A small upturned fairing closes the left wing tip, left as seen from ahead of the aircraft. It comes in two pieces, and this is the front one. Two a year are wanted.

Measure from the leading edge of the tip: outboard, aft, and up from the chord plane.

- Match the tip section: chord 590 mm, upper surface 10 % of chord high, lower surface 5 % deep.
- Close the flat end of the wing, an aluminium rib between two ABS skins, and stay fixed to it. The lower skin unscrews for a servo, and must still come off.
- End at a flat seam 287 mm aft, where the rear piece continues the same surface.
- Stay within 140 mm outboard and 180 mm up, to suit the hangar.
- Turn smoothly upward, without a sharp corner in the air flow.
- Carry air loads only, at 35 m/s.
- Stand rain, and -10 to +40 °C.

The surface curves in two directions and tapers in thickness. Forming it would take a tool for two pieces a year, so it is laser-sintered in PA12 and painted.

Six sections shape the sweep. The last lies 120 mm outboard and 152 mm up, canted by 78°, with its thickness down to 14 % of the root's. The leading edge moves aft toward the top.

The piece is hollow up to the fifth section, with walls of about 2.5 mm that thicken to 7.5 mm at the leading edge. The last 26 mm above that are solid, and up to 32 mm thick. The root is closed, which gives a broad face to bond to the wing's rib and upper skin; the edge of the lower skin is left free of glue. The seam is left open, so loose powder can be emptied out, and the rear piece closes it later.

It prints standing on that flat seam, about 295 mm tall. The seam keeps each piece to about half the fairing's length, so a smaller printer can take it.

The model, in CadQuery:

```python
"""Tip fairing nose left, as seen from ahead.

Outboard is -x, y runs aft and z up. The tip's leading edge is at y = 310, x = z = 0.
The whole piece is drawn leaning 14 degrees outboard, turned about the y axis.
"""

import math
import cadquery as cq

WING_FOIL = {1: (((0, 0), (0.002, 0.045), (0.1, 0.1), (0.32, 0.1)), ((0.32, 0.1), (0.55, 0.1), (0.8, 0.05), (1, 0))),
             -1: (((0, 0), (0.002, -0.035), (0.1, -0.05), (0.3, -0.05)), ((0.3, -0.05), (0.55, -0.05), (0.8, -0.02), (1, 0)))}
KINK_SWEEP = 227
KINK_CHORD = 673
TIP_CHORD = 590
WINGLET = ((0, 0, 0, 0, 1), (45, 3, 14, -8, 0.94), (86, 30, 44, 0, 0.76), (106, 80, 68, 36, 0.54), (116, 126, 76, 125, 0.36), (120, 152, 78, 260, 0.14))
WINGLET_SEAM, WINGLET_LEAN, PRINT_WALL = 597, 14, 2.5
LOFT_STEPS = 16   # sections between one row and the next


def faired(rows, section):
    """Control net of a smooth loft through section(row) that never overshoots a row."""
    steps = [math.dist(a[:6], b[:6]) ** 0.7 for a, b in zip(rows, rows[1:])]
    rates = [[(v - u) / h for u, v in zip(a, b)] for a, b, h in zip(rows, rows[1:], steps)]
    slopes = [rates[0], *([2 * p * q / (p + q) if p * q > 0 else 0 for p, q in zip(a, b)] for a, b in zip(rates, rates[1:])), rates[-1]]
    net, nudge = [], 1e-3
    for row, slope, before, after in zip(rows, slopes, [0, *steps], [*steps, 0]):
        here, ahead = section(row), section([v + nudge * s for v, s in zip(row, slope)])
        net += [[p + (q - p) * (h / 3 / nudge) for p, q in zip(here, ahead)] for h in (-before, 0, after)]
    return net[1:-1]


def chain(points):
    return cq.Wire.assembleEdges([cq.Edge.makeBezier(points[k:k + 4]) for k in range(0, len(points) - 1, 3)])


def between(rows, t):
    """Section points at t, from 0 to 1, along four rows of the control net."""
    s = 1 - t
    weights = (s ** 3, 3 * s * s * t, 3 * s * t * t, t ** 3)
    return [sum((p * w for p, w in zip(column, weights)), cq.Vector(0, 0, 0)) for column in zip(*rows)]


def closed(net):
    bays = [
        cq.Solid.makeLoft([chain(between(net[i:i + 4], k / LOFT_STEPS)) for k in range(LOFT_STEPS + 1)])
        for i in range(0, len(net) - 1, 3)
    ]
    return bays[0].fuse(*bays[1:], glue=True, tol=1e-5)


def turned(x, z, angle):
    """x and z after a turn about the y axis."""
    c, s = math.cos(math.radians(angle)), math.sin(math.radians(angle))
    return x * c + z * s, z * c - x * s


TRAILING_EDGE = KINK_SWEEP + KINK_CHORD


def winglet_body(hand, wall=0):
    def section(row):
        out, up, cant, back, share = row
        nose, chord = TRAILING_EDGE - TIP_CHORD + back + 3 * wall, TIP_CHORD - back - wall * (3 + 9 / share)

        def spot(y, height):
            x, z = turned(0, height, -hand * cant)
            x, z = turned(x + hand * out, z + up, hand * WINGLET_LEAN)
            return cq.Vector(x, y, z)

        upper, lower = ([spot(nose + u * chord, v * (share * TIP_CHORD - wall / abs(fore[3][1]))) for u, v in fore + aft[1:]] for fore, aft in WING_FOIL.values())
        return upper + lower[-2::-1]

    return closed(faired(((wall, *WINGLET[0][1:]), *WINGLET[1:-1]) if wall else WINGLET, section))   # its closed root is bonded to the tip rib


hand = -1

# in two for the printer's room
room = cq.Workplane("XY").box(2000, WINGLET_SEAM, 2000, centered=(True, False, True))

result = (
    cq.Workplane(obj=winglet_body(hand))
    .cut(cq.Workplane(obj=winglet_body(hand, PRINT_WALL)), clean=False)
    .intersect(room, clean=False)
)
```
